A servo motor's encoder needs a removable lid at the housing's rear end. Distances start at the housing's rear face.

1. Housing bore 90 mm with a 1 mm lead-in. Outline: 100 mm over crowned sides, flat top 66 mm wide and 55 mm above the axis. Each corner has a cove, 33 mm from the axis both ways with a 7.5 mm radius, which clears the heads of the motor's M8 mounting screws.
2. Four M3 threads on a 99 mm circle, 56° above and below horizontal. At the bottom of the face, a notch 12.5 mm wide, 2.5 mm high and 1.5 mm deep lets a screwdriver pry the cover off.
3. Keep the encoder end to IP65, at about 90 °C.
4. An electronics case hangs over the top: skirts 66.6 mm apart, underside 56.4 mm above the axis. From 14.5 mm behind the face, its socket reaches down to 48 mm above the axis. The cover must come off with the case in place.
5. The encoder ends 11 mm inside the face.
6. Volume: 3,000 a year.

Getting the cover off decides its depth. It can move back only until it meets the socket, then it must drop. With a 4 mm plate there are 10.5 mm of travel, so I make the register 5.5 mm long.

The plate follows the housing's outline and shrinks slightly toward the rear with 2° of draft, so it passes between the skirts. A380 is die-cast with a 2.5 mm wall behind an 83 mm hollow. Only the face, register and groove are turned, and the four holes are countersunk so that no head stands out behind.

The register is 89.91 mm. This cover centres nothing, so 0.09 mm of play makes it easy to draw off. An O-ring of 1.5 mm cord sits in a groove 87.6 mm across, which leaves 1.2 mm of depth and squeezes it by 20 %.

CAD program (CadQuery, mm):

```python
"""Rear cover."""

from math import cos, radians, sin, tan
import cadquery as cq

frame = 100
crown = 4  # rise of the curved sides
cove, cove_radius, edge_radius = 33, 7.5, 2  # the coves clear M8 socket heads
deck = 55
stock = 0.5
core_draft = 2
register_bore = 83
register_play = 0.09
gland_d = 87.6
gland_width = 2
bore_d = 90
cover_thickness = 4
cover_register, cover_wall, cover_land, cover_sink, cover_circle, cover_angle = 5.5, 2.5, 1.5, 6.8, 99, 56


def polar(radius, angle):
    return radius * cos(radians(angle)), radius * sin(radians(angle))


cover_points = [polar(cover_circle / 2, 180 * k + a) for k in range(2) for a in (cover_angle, 180 - cover_angle)]


def turned(*profile):
    """A body of revolution about Z from (diameter, z) corners."""
    return cq.Workplane("XZ").polyline([(d / 2, z) for d, z in profile]).close().revolve(360, (0, 0), (0, 1))


def body_section(top, chamfer_size, z):
    """The motor's section: crowned sides and bottom, a flat top, a cove in each corner."""
    side, apex = frame / 2 - crown, frame / 2
    wide, high = chamfer_size
    section = (
        cq.Workplane("XY", origin=(0, 0, z))
        .moveTo(cove - wide, top)
        .lineTo(wide - cove, top)
        .lineTo(-cove, top - high)
        .lineTo(-cove, cove)
        .lineTo(-side, cove)
        .threePointArc((-apex, 0), (-side, -cove))
        .lineTo(-cove, -cove)
        .lineTo(-cove, -side)
        .threePointArc((0, -apex), (cove, -side))
        .lineTo(cove, -cove)
        .lineTo(side, -cove)
        .threePointArc((apex, 0), (side, cove))
        .lineTo(cove, cove)
        .lineTo(cove, top - high)
        .close()
        .val()
    )
    section = section.fillet2D(
        cove_radius, [v for v in section.Vertices() if abs(abs(v.X) - cove) + abs(abs(v.Y) - cove) < 0.01]
    )
    return section.fillet2D(
        edge_radius, [v for v in section.Vertices() if abs(abs(v.X) - side) < 0.01 or abs(v.Y + side) < 0.01]
    )


def gland(z):
    """An O-ring groove in a register, from z downward."""
    return turned((gland_d, z), (bore_d + 1, z), (bore_d + 1, z - gland_width), (gland_d, z - gland_width))


# the casting: z = 0 is the face that meets the housing
height = cover_thickness + stock
rim = body_section(deck, (1, 1), stock)
back = rim.offset2D(-height * tan(radians(core_draft)), "intersection")[0].moved(cq.Location((0, 0, -height)))
floor = cover_wall - cover_thickness
casting = (
    cq.Workplane(obj=cq.Solid.makeLoft([rim, back], True))
    .union(turned((0, stock), (bore_d + 2 * stock + 1.4, stock), (bore_d + 2 * stock + 0.3, 2 * stock), (bore_d + 2 * stock, cover_register), (0, cover_register)))
    .cut(turned((0, cover_register), (register_bore, cover_register), (register_bore - 0.6, floor + 1), (register_bore - 2.6, floor), (0, floor)))
)

register_d = bore_d - register_play
cover = (
    casting
    .cut(turned((2 * frame, 0), (register_d, 0), (register_d, cover_register - 0.5), (register_d - 1, cover_register), (2 * frame, cover_register)))
    .cut(gland(cover_land + gland_width))
    .faces("<Z")
    .workplane(origin=(0, 0, -cover_thickness))
    .pushPoints(cover_points)
    .cskHole(2 * 1.7, cover_sink, 90)
)

result = cover
```
